Six hundred covers a year are needed to close the back of a sealed robot joint reducer and carry its motor, whose reaction is at most 180 Nm. Measured from the housing's rear face, which has a 300 mm bore (N7 for a bearing, so about 0.035 mm under size) free for 8 mm inwards and twelve M6 threads, 14 mm deep, on a 314 mm circle, gears sweep a 273 mm circle out to 26 mm and crank ends reach 30 mm. A 45 mm shaft turning at up to 3,000 rpm comes through the middle to 97 mm, and 30 mm of it must stand beyond the motor flange (200 mm pilot, four M12 on 235 mm) for a coupling; the coupling's housing repeats the motor's flange, bolts on here and carries the motor. A robot link with a 329 mm bore has to pass over the cover, which must keep hose water out and let grease be changed on the robot.

Loads are small and the shape is a stepped bowl, so aluminium A356 does: about 4.3 kg, where iron would weigh over 11. It is sand-cast, then turned on both sides.

The outside stays at 328.5 mm or less, so the link slides over. A spigot, 7 mm long with 0.02 mm of radial play, centres the cover and holds an O-ring. Twelve M6 x 25 screws sit in counterbores. Inside, the 286 mm room clears the gears by 6.5 mm, and its floor lies 2 mm behind the crank ends.

The motor face stands at 60 mm, which leaves 37 mm of shaft beyond it. A 62 mm seat in the floor of the pilot takes the lip seal. Two M6 ports on the crown, outside the 260 mm motor boss, serve to fill, drain and vent. Two more M6 threads let cover screws push the cover off its O-ring.

The part in FreeCAD (millimetres):

```python
"""Rear cover. z runs rearwards from the reducer's output face; the housing's rear face is at z = 123."""

import math
import FreeCAD as App
import Part
from FreeCAD import Vector

BREAK = 0.5  # usual chamfer of a turned edge
LEAD = 1  # lead-in of seats and bores
MOUTH = 0.3  # chamfer of drilled holes
CORNER = -0.5
N7 = 0.035  # under size of a bore that a bearing is pressed into
DRILL_POINT = 140
COARSE = {6: (1, 5), 8: (1.25, 6.8), 10: (1.5, 8.5), 12: (1.75, 10.2), 16: (2, 14)}  # ISO metric thread: pitch, tap drill
SPIGOT_D = 329
HOUSING_BACK = 123
PORT_M = 6
REAR_SEAL_OD = 62
REAR_SEAL_W = 8
MAIN_OD = 300
HOUSING_BORE = MAIN_OD - N7
COVER_D, COVER_BACK = SPIGOT_D - 0.5, 144  # the robot's link passes over it onto the housing, which is 329 across there
COVER_LIP, COVER_PLAY, COVER_ROOM_D, COVER_FLOOR = 116, 0.04, 286, 155
COVER_CROWN_D, COVER_CROWN, TAIL_PASSAGE_D = 298, 164, 54
COVER_M = 6
COVER_CIRCLE = 314
COVER_SCREWS = 12
COVER_HOLE, COVER_SEAT_D, COVER_SEAT = 6.6, 11, 137
COVER_ANGLES = [k * 360 / COVER_SCREWS for k in range(COVER_SCREWS)]
COVER_JACK_ANGLES = (15, 195)  # two of the cover's screws, run into these threads, push it off its O-ring
FILL_CIRCLE, FILL_ANGLES = 276, (90, 270)  # fill or drain, and vent: within reach on the robot
ORING_D = 295.3
ORING_SLOT = 4
ORING_FRONT = 118
MOTOR_BOSS_D, MOTOR_FACE, MOTOR_PILOT_D, MOTOR_PILOT_FLOOR = 260, 183, 200, 167  # 220 mm servo flange, pilot H7
MOTOR_M, MOTOR_DEPTH, MOTOR_CIRCLE, MOTOR_ANGLES = 12, 20, 235, (45, 135, 225, 315)
COVER = [
    (COVER_ROOM_D, COVER_LIP, BREAK), (HOUSING_BORE - COVER_PLAY, COVER_LIP, LEAD), (HOUSING_BORE - COVER_PLAY, HOUSING_BACK, CORNER), (COVER_D, HOUSING_BACK, BREAK),
    (COVER_D, COVER_BACK, LEAD), (COVER_CROWN_D, COVER_BACK, -LEAD), (COVER_CROWN_D, COVER_CROWN, 2), (MOTOR_BOSS_D, COVER_CROWN, -2),
    (MOTOR_BOSS_D, MOTOR_FACE, LEAD), (MOTOR_PILOT_D, MOTOR_FACE, BREAK), (MOTOR_PILOT_D, MOTOR_PILOT_FLOOR, CORNER), (REAR_SEAL_OD, MOTOR_PILOT_FLOOR, BREAK),
    (REAR_SEAL_OD, MOTOR_PILOT_FLOOR - REAR_SEAL_W, CORNER), (TAIL_PASSAGE_D, MOTOR_PILOT_FLOOR - REAR_SEAL_W, BREAK), (TAIL_PASSAGE_D, COVER_FLOOR, BREAK),
    (COVER_ROOM_D, COVER_FLOOR, -2)]
ORING_GROOVE = (ORING_D, ORING_FRONT, ORING_SLOT)


def polar(radius, angle):
    return radius * math.cos(math.radians(angle)), radius * math.sin(math.radians(angle))


def around(radius, angles, z=0):
    return [Vector(*polar(radius, a), z) for a in angles]


def half_section(corners):
    """The face to revolve about z, with its chamfers and radii."""
    points = [Vector(d / 2, 0, z) for d, z, *_ in corners]
    sizes = [c[2] if len(c) == 3 else 0 for c in corners]
    count = len(points)
    trims = []
    for i, point in enumerate(points):
        size = abs(sizes[i])
        before = (points[i - 1] - point).normalize() * size
        after = (points[(i + 1) % count] - point).normalize() * size
        # the radii are all in square corners
        middle = point + (before + after) * (1 - math.sqrt(0.5))
        trims.append((point + before, middle, point + after))
    edges = []
    for i, (start, middle, end) in enumerate(trims):
        if sizes[i] > 0:
            edges.append(Part.LineSegment(start, end).toShape())
        elif sizes[i] < 0:
            edges.append(Part.Arc(start, middle, end).toShape())
        edges.append(Part.LineSegment(end, trims[(i + 1) % count][0]).toShape())
    return Part.Face(Part.Wire(edges))


def turned(section):
    return section.revolve(Vector(0, 0, 0), Vector(0, 0, 1), 360)


def groove_section(groove, from_d):
    floor, front, width = groove
    return half_section([(floor, front), (from_d, front), (from_d, front + width), (floor, front + width)])


def drilled_depth(size, depth):
    """A blind thread is drilled two pitches deeper than it is tapped."""
    return depth + math.ceil(2 * COARSE[size][0] - 0.5)


def hole(steps, mouth=0, point=False):
    """A hole's room, from its mouth along +z: steps of (diameter, depth), a chamfer at the mouth, and a drill's point."""
    corners, z = [(0, 0), (steps[0][0] + 2 * mouth, 0)] if mouth else [(0, 0)], mouth
    for d, depth in steps:
        corners += [(d, z), (d, depth)]
        z = depth
    tip = steps[-1][0] / 2 / math.tan(math.radians(DRILL_POINT / 2)) if point else 0
    return turned(half_section([*corners, (0, z + tip)]))


def tapped_hole(size, depth):
    return hole([(size, depth), (COARSE[size][1], drilled_depth(size, depth))], MOUTH, point=True)


def from_behind(room, places):
    flipped = room.rotated(Vector(0, 0, 0), Vector(1, 0, 0), 180)
    return [flipped.translated(p) for p in places]


cover = turned(half_section(COVER))
cover = cover.cut(turned(groove_section(ORING_GROOVE, SPIGOT_D)))
cover = cover.cut(from_behind(
    hole([(COVER_SEAT_D, COVER_BACK - COVER_SEAT), (COVER_HOLE, COVER_BACK - HOUSING_BACK)], MOUTH),
    around(COVER_CIRCLE / 2, COVER_ANGLES, COVER_BACK)))
cover = cover.cut(from_behind(
    tapped_hole(MOTOR_M, MOTOR_DEPTH),
    around(MOTOR_CIRCLE / 2, MOTOR_ANGLES, MOTOR_FACE)))
cover = cover.cut(from_behind(
    hole([(COVER_M, COVER_BACK - HOUSING_BACK)], MOUTH),
    around(COVER_CIRCLE / 2, COVER_JACK_ANGLES, COVER_BACK)))
cover = cover.cut(from_behind(
    hole([(PORT_M, COVER_CROWN - COVER_FLOOR)], MOUTH),
    around(FILL_CIRCLE / 2, FILL_ANGLES, COVER_CROWN)))

result = cover
Part.show(result)
```
